The shaft of a 3,000 rpm servomotor carries everything that turns. Stations are in mm behind the flange face. A pinion's shank enters the front end at −17.5: 18 mm s6 as far as 10, then a 16 mm knurl to 20. A pressed-on flinger sits at 4 to 8.3, a 35 mm lip seal at 11 to 18. Ball bearings sit at 21 to 42 (bore 35, takes thrust both ways) and 254 to 269 (bore 25, floats). A 0.5 mm shim, picked to leave no end play, fills the gap between the front bearing's inner ring and the retaining ring ahead of it. The rotor core, bore 38, fills 82 to 242 between two 5 mm plates and is driven by two opposite rows of 6 mm keys, 140 long. A brake hub, bore 22 with a 6 mm key, fills 279 to 299. The encoder's 1:10 taper, 9.25 mm at its mouth, ends the shaft at 304 with an M5 screw. Peak torque is 64 N m; the teeth, at −27.5, press with 4.76 kN radially and 2.06 kN axially at 14.5 mm radius. 2,000 a year.

The diameters fall from a 44 mm collar toward both ends, so every part slides on from its own side: front bearing from the front, core, rear bearing and hub from the rear. The collar backs the front bearing at 42 and the first plate at 77. A retaining ring groove ahead of the bearing takes the opposite thrust.

That groove is the section to check: 33 mm outside, 16 mm bored. The teeth bend it with 4.76 kN × 48 mm plus 30 N m, about 260 N m, or 78 MPa before the groove's notch effect. C45 carries that at peak.

It is turned from bar, and the bearing seats, seal track and pinion bore are ground. The track is hardened against the lip. I grind it to 34.9 mm, within the seal's h11, so the front bearing slips over without scoring it and grips only on its own 35 mm seat. The core's keyways lie opposite each other to keep balance.

The model, in CadQuery:

```python
"""Shaft."""

import math
import cadquery as cq

EDGE = 0.5
LEAD_IN = 1
STACK_AT = 82
STACK_L = 160
PLATE_T = 5
PINION_TIP = -37.5
PINION_W = 20
SHANK_D = 18
SHANK_SEAT_END = 10
KNURL_D = 16
SHANK_END = 20
NOSE_D, NOSE_AT, NOSE_END, JOURNAL_D, JOURNAL_AT = 30, PINION_TIP + PINION_W, -6, 35, -4
COLLAR_D, SEAT_D, STEP_D, TAIL_D, HUB_SEAT_D, SHAFT_END = 44, 38, 31, 25, 22, 304
SHANK_BORE_END, BEARING_FIT = 22, 0.01
TRACK_D = 34.9  # ahead of the circlip: within the lip seal's h11 (DIN 3760), and the front bearing passes without scoring it
KEY_W, KEY_SUNK, KEY_PLAY, CORE_KEYS, CORE_KEY_L, HUB_KEY_L = 6, 3.5, 0.2, 2, 70, 16  # DIN 6885 A; the core has two rows of keys, opposite each other
TAPER_D, TAPER, TAPER_L, ENCODER_SCREW, ENCODER_TAP = 9.25, 0.1, 10, (5, 50), 22  # 1:10 encoder seat
FRONT_BEARING = (35, 80, 21)
FRONT_BEARING_AT = 21
REAR_BEARING_AT = 254
SHAFT_RING = (33, 1.6, 1.5, 3.9)
HUB_RING = (21, 1.3, 1.2, 2.8)
SHIM_T = 0.5
SPLINE_AT = 279
SPLINE_L = 20
STACK_END = STACK_AT + STACK_L
FRONT_BEARING_END = FRONT_BEARING_AT + FRONT_BEARING[2]
CORE_KEY_AT, HUB_KEY_AT = STACK_AT + STACK_L / 2, SPLINE_AT + SPLINE_L / 2
CORE_KEYWAY, HUB_KEYWAY = (SEAT_D, CORE_KEY_AT, CORE_KEYS * CORE_KEY_L + KEY_PLAY), (HUB_SEAT_D, HUB_KEY_AT, HUB_KEY_L + KEY_PLAY)
KEYWAYS = {0: [CORE_KEYWAY, HUB_KEYWAY], 180: [CORE_KEYWAY]}
SHAFT_RING_AT = FRONT_BEARING_AT - SHIM_T - SHAFT_RING[2]


def slope(degrees):
    return math.tan(math.radians(degrees))


def turned(points):
    """A round piece from the (r, z) corners of its half section."""
    return cq.Workplane("XZ").polyline(points).close().revolve(360, (0, 0), (0, 1))


def band(bore, outside, start, end):
    """A plain ring."""
    return cq.Workplane("XY", origin=(0, 0, start)).circle(outside / 2).circle(bore / 2).extrude(end - start)


def tap_drill(thread):
    return thread - {3: 0.5, 4: 0.7, 5: 0.8, 6: 1, 8: 1.2}[thread]


def tapped_hole(thread, depth):
    """A drilled hole with its point, sunk along -z; the thread stands at its major diameter."""
    drill, drilled = tap_drill(thread) / 2, depth + 2
    return turned([(0, 0), (thread / 2, 0), (thread / 2, -depth), (drill, -depth), (drill, -drilled), (0, -drilled - drill * slope(31))])


def shaft_outline():
    """The shaft's outside from nose to tail, without its ring grooves."""
    nose, track, journal, tail = NOSE_D / 2, TRACK_D / 2, (JOURNAL_D + BEARING_FIT) / 2, (TAIL_D + BEARING_FIT) / 2
    collar, seat, step, hub = COLLAR_D / 2, SEAT_D / 2, STEP_D / 2, (HUB_SEAT_D - BEARING_FIT) / 2
    collar_end, seat_end = STACK_AT - PLATE_T, STACK_END + PLATE_T + LEAD_IN
    return [(nose - EDGE, NOSE_AT), (nose, NOSE_AT + EDGE), (nose, NOSE_END), (track - LEAD_IN, NOSE_END), (track, JOURNAL_AT),
            (track, SHAFT_RING_AT), (journal, SHAFT_RING_AT + SHAFT_RING[1]), (journal, FRONT_BEARING_END),
            (collar - EDGE, FRONT_BEARING_END), (collar, FRONT_BEARING_END + EDGE), (collar, collar_end - EDGE), (collar - EDGE, collar_end), (seat, collar_end),
            (seat, seat_end - LEAD_IN), (seat - EDGE, seat_end), (step, seat_end), (step, REAR_BEARING_AT), (tail, REAR_BEARING_AT),
            (tail, SPLINE_AT - EDGE), (tail - EDGE, SPLINE_AT), (hub, SPLINE_AT), (hub, SHAFT_END - LEAD_IN), (hub - LEAD_IN, SHAFT_END)]


def shaft_bore():
    """The pinion's seat and the smaller bore for its knurl, from the nose inward."""
    seat, grip, step = SHANK_D / 2, KNURL_D / 2, SHANK_SEAT_END + LEAD_IN
    return [(seat + LEAD_IN, NOSE_AT), (seat, NOSE_AT + LEAD_IN), (seat, step), (grip + EDGE, step), (grip, step + LEAD_IN), (grip, SHANK_END + 1)]


pilot, mouth = (KNURL_D - EDGE) / 2, TAPER_D / 2
shaft = (
    turned([(0, SHANK_BORE_END + pilot * slope(31)), (pilot, SHANK_BORE_END), (pilot, SHANK_END + 1), *shaft_bore()[::-1], *shaft_outline(),
            (mouth, SHAFT_END), (mouth - TAPER_L * TAPER / 2, SHAFT_END - TAPER_L), (0, SHAFT_END - TAPER_L)])
    .cut(band(SHAFT_RING[0], COLLAR_D, SHAFT_RING_AT, SHAFT_RING_AT + SHAFT_RING[1]))
    .cut(band(HUB_RING[0], TAIL_D, SPLINE_AT + SPLINE_L, SPLINE_AT + SPLINE_L + HUB_RING[1]))
    .cut(tapped_hole(ENCODER_SCREW[0], ENCODER_TAP).translate((0, 0, SHAFT_END)))
)
for side, keyways in KEYWAYS.items():
    for d, at, length in keyways:
        keyway = cq.Workplane("YZ", origin=(d / 2 - KEY_SUNK, 0, at)).slot2D(length, KEY_W, 90).extrude(KEY_W)
        shaft = shaft.cut(keyway.rotate((0, 0, 0), (0, 0, 1), side))

result = shaft
```
